The two cheeks at an excavator's boom tip are 25 mm thick and need help against twist. Each needs a reinforcement on its inner face. Take the stick's pin as datum, and measure back toward the boom.

1. The cheeks' inner faces are 145 from the boom's middle plane. Each cheek is 235 high at its root, 440 back.
2. From there back the boom is a box. Its inside runs from 93 below the pin to 118 above at the mouth, and to 149 above at 740 back. Its lined sides are 146 from the middle plane.
3. The stick is 200 wide, with a round housing of 130 diameter on the pin that reaches past the cheeks' reinforcement.
4. Slewing with the tooth in the soil twists the tip by 31 kN·m about the boom's length.
5. Sea water, welded construction, four a year.

Twist pushes one cheek up and the other down, and bends both most at the box's mouth. The reinforcement must therefore run through that section without a joint. One plate of 30 mm S355, flame-cut, reaches from 85 to 740 back, so 300 of it lies inside the box, welded to roof and floor.

Cheek and liner together have their middles 285 apart: 31 / 0.285 = 109 kN each way, and 48 kN·m at the root, 440 from the pin. The cheeks alone, 315 apart, would see 43 × 10⁶ / 230,000 = 187 MPa. With the liner, 211 high there and on the same middle line, the modulus is (25 × 235³ + 30 × 211³) / 12 / 117.5 = 430,000, and the stress 48 × 10⁶ / 430,000 = 112 MPa, before pull and side load are added.

Inside the box the outline follows the sloping roof; outside it tapers to 150 high. The front end stops 20 short of the stick's housing, and the inner face clears the stick by 15.

The model, in build123d:

```python
"""Fork liner. Runs in one piece from inside the box to the stick's housing and is welded to the fork all round; slewing the tooth against the soil gives 180 MPa at the root.
The origin is the pin at the boom's foot; the stick's pin lies at TIP, from which x runs back along the boom and y up."""

import math
from build123d import *

def sin(angle):
    return math.sin(math.radians(angle))


def cos(angle):
    return math.cos(math.radians(angle))


def tan(angle):
    return math.tan(math.radians(angle))


def polar(radius, angle, centre=(0, 0)):
    return (centre[0] + radius * cos(angle), centre[1] + radius * sin(angle))


def bearing_of(a, b):
    """The direction from a to b, in degrees."""
    return math.degrees(math.atan2(b[1] - a[1], b[0] - a[0]))


def straights(nodes, closed=False, inset=0):
    """The straights of an outline as (start, end, heading), moved inward by inset."""
    nodes = [(*node, 0)[:3] for node in nodes]
    runs = []
    for a, b in zip(nodes, nodes[1:] + nodes[:1] * closed):
        heading = bearing_of(a, b) - math.degrees(math.asin((b[2] - a[2]) / math.dist(a[:2], b[:2])))
        runs.append((polar(a[2] - inset, heading - 90, a), polar(b[2] - inset, heading - 90, b), heading))
    return runs


BOOM_T = 12
TIP = (-4770, 1280)
BOOM_TOP = 1555
BOOM_LOW = 1175
SPLICE_X = -1430
FORK_X = -4330
FORK_TOP = 1410
BOOM_ROOF = [(SPLICE_X, BOOM_TOP), (-2880, BOOM_TOP - 1000, 1000), (FORK_X, FORK_TOP)]
LINER_LAP = 300
LINER_T = 30


def edges_of(nodes, closed=False, inset=0):
    runs, edges = straights(nodes, closed, inset), []
    for k, (start, end, heading) in enumerate(runs):
        edges.append(Edge.make_line(start, end))
        following = runs[(k + 1) % len(runs)][0]
        if (closed or k + 1 < len(runs)) and math.dist(end, following) > 0.001:
            edges.append(Edge.make_tangent_arc(end, polar(1, heading), following))
    return edges


def outline(nodes, inset=0, mode=Mode.ADD):
    """Adds the face inside an outline to the open sketch."""
    add(Face(Wire(edges_of(nodes, True, inset))), mode=mode)


def box_end(length):
    """The corners of the room in the last length of the boom's box."""
    low, ends = BOOM_LOW + BOOM_T, (FORK_X, FORK_X + length)
    roof, _, heading = straights(BOOM_ROOF, inset=BOOM_T)[1]
    return [(x, low) for x in ends] + [(x, roof[1] + (x - roof[0]) * tan(heading)) for x in reversed(ends)]


with BuildPart() as plate:
    with BuildSketch():
        outline(box_end(LINER_LAP) + [(TIP[0] + 85, TIP[1] + y) for y in (75, -75)])
    extrude(amount=LINER_T)

result = plate.part
```
